Please design the foot that lets our pump motor stand on a NEMA 143 or 145 base. In the pump it hangs free, but the same motor is also kept as a spare.

The motor's housing is a steel tube, 168.2 mm across. The sole lies 88.9 mm below the shaft line. Bolt holes for 5/16 in bolts are 139.7 mm apart across the shaft, and lie 76, 177.6 and 203 mm behind the motor's front face, so that either frame length fits. Drain holes of 6 mm in the tube's lowest line, at 52 and 222 mm from that face, must stay open. Behind the tube sits the fan cowl, 181 mm across, which starts 243 mm from that face.

It carries about 25 kg and a starting torque of 24 N m. The room is damp. Yearly need: 3,000.

Only 88.9 - 84.1 = 4.8 mm lies between tube and sole, so the foot has to pass under the tube as a thin sheet. At 3.04 mm it leaves 1.8 mm to the base.

One piece of DC01 does the whole job. It is laser-cut, its middle rolled to the tube over 56 degrees, and its sides bent down into two legs and two flat flanges. The cradle gives long edges for welding to the tube. Inside bend radii equal the sheet's thickness.

Each flange is flat for about 22 mm, with the 8.7 mm holes in its middle. The starting torque loads each side with only 24 / 0.1397 = 172 N. The foot is 152.4 mm long and starts 63.3 mm behind the face, so it ends between the two drains. Outer corners are rounded to 8 mm, and paint keeps off rust.

The foot does not let the motor stand on a flat base that runs on under the fan cowl: the cowl hangs 181 / 2 - 88.9 = 1.6 mm below the sole. As the shaft height is fixed, the base must give way. Its designer is asked to end it at most 240 mm behind the front face, 3 mm ahead of the cowl, or to cut it out 50 mm wide, midway under the shaft, from there to its rear edge. At the sole's height the cowl is 2 x sqrt(90.5² - 88.9²) = 34 mm wide, so the cut-out clears it by 8 mm on each side. The foot ends 63.3 + 152.4 = 215.7 mm behind the face, so either base carries its flanges over their whole length.

The model, in FreeCAD:

```python
"""Motor foot. A cradle with two flanges, bent from one sheet; its origin is on the shaft line at its front edge."""

import math
import FreeCAD as App
import Part
from FreeCAD import Vector

FRAME_D = 168.2
FRAME_R = FRAME_D / 2
BASE_DROP, BASE_ACROSS, BASE_HOLE = 88.9, 139.7, 8.7  # NEMA 143 and 145 foot
BASE_LONG = 152.4
BASE_WIDE = 162
BASE_SHEET = 3.04
BASE_CORNER = 8
BASE_HOLES = (12.7, 114.3, 139.7)  # from the foot's front edge
BASE_CRADLE, BASE_SLOPE, BASE_LAND = 28, 60, 3.5  # degrees, degrees, flat beside the cradle


def polar(r, angle):
    return Vector(r * math.cos(math.radians(angle)), r * math.sin(math.radians(angle)), 0)


def arc(centre, r, start, end):
    points = [centre + polar(r, angle) for angle in (start, (start + end) / 2, end)]
    return Part.Arc(*points).toShape()


def foot_line(rise):
    """A line along the foot's sheet, rise above its middle, from the left edge to the right: the cradle has a land, knee, leg, heel and flange on each side."""
    t, bend = BASE_SHEET, 1.5 * BASE_SHEET
    cradle_r = FRAME_R + t / 2 - rise
    knee_r, heel_r = bend + rise, bend - rise
    knee_start, knee_end = 90 + BASE_CRADLE, 90 - BASE_SLOPE

    # centres of the two bends
    knee_c = polar(FRAME_R + t / 2 + bend, BASE_CRADLE - 90) + polar(BASE_LAND, BASE_CRADLE)
    heel_y = -BASE_DROP + t / 2 + bend
    across = knee_c + polar(2 * bend, knee_end)
    fall = across.y - heel_y
    heel_c = Vector(across.x + fall / math.tan(math.radians(BASE_SLOPE)), heel_y, 0)

    cradle = arc(Vector(0, 0, 0), cradle_r, -90 - BASE_CRADLE, -90 + BASE_CRADLE)
    land = Part.LineSegment(polar(cradle_r, BASE_CRADLE - 90), knee_c + polar(knee_r, knee_start)).toShape()
    knee = arc(knee_c, knee_r, knee_start, knee_end)
    leg = Part.LineSegment(knee_c + polar(knee_r, knee_end), heel_c + polar(heel_r, 270 - BASE_SLOPE)).toShape()
    heel = arc(heel_c, heel_r, 270 - BASE_SLOPE, 270)
    flange = Part.LineSegment(heel_c + polar(heel_r, 270), Vector(BASE_WIDE / 2, heel_y - heel_r, 0)).toShape()
    right = [land, knee, leg, heel, flange]
    left = [edge.mirror(Vector(0, 0, 0), Vector(1, 0, 0)) for edge in reversed(right)]
    return left + [cradle] + right


def foot_end(x):
    return Part.LineSegment(Vector(x, -BASE_DROP, 0), Vector(x, -BASE_DROP + BASE_SHEET, 0)).toShape()


top = foot_line(BASE_SHEET / 2)
bottom = foot_line(-BASE_SHEET / 2)
outline = top + [foot_end(BASE_WIDE / 2)] + bottom[::-1] + [foot_end(-BASE_WIDE / 2)]
foot = Part.Face(Part.Wire(outline)).extrude(Vector(0, 0, -BASE_LONG))

# the flanges' upright corner edges
corners = [e for e in foot.Edges if abs(e.CenterOfMass.x) > BASE_WIDE / 2 - 0.01 and e.Length < 2 * BASE_SHEET]
foot = foot.makeFillet(BASE_CORNER, corners)

holes = [
    Part.makeCylinder(BASE_HOLE / 2, 2 * BASE_SHEET, Vector(side * BASE_ACROSS / 2, -BASE_DROP, -z), Vector(0, 1, 0))
    for side in (-1, 1)
    for z in BASE_HOLES
]
foot = foot.cut(Part.makeCompound(holes))

result = foot
Part.show(result)
```
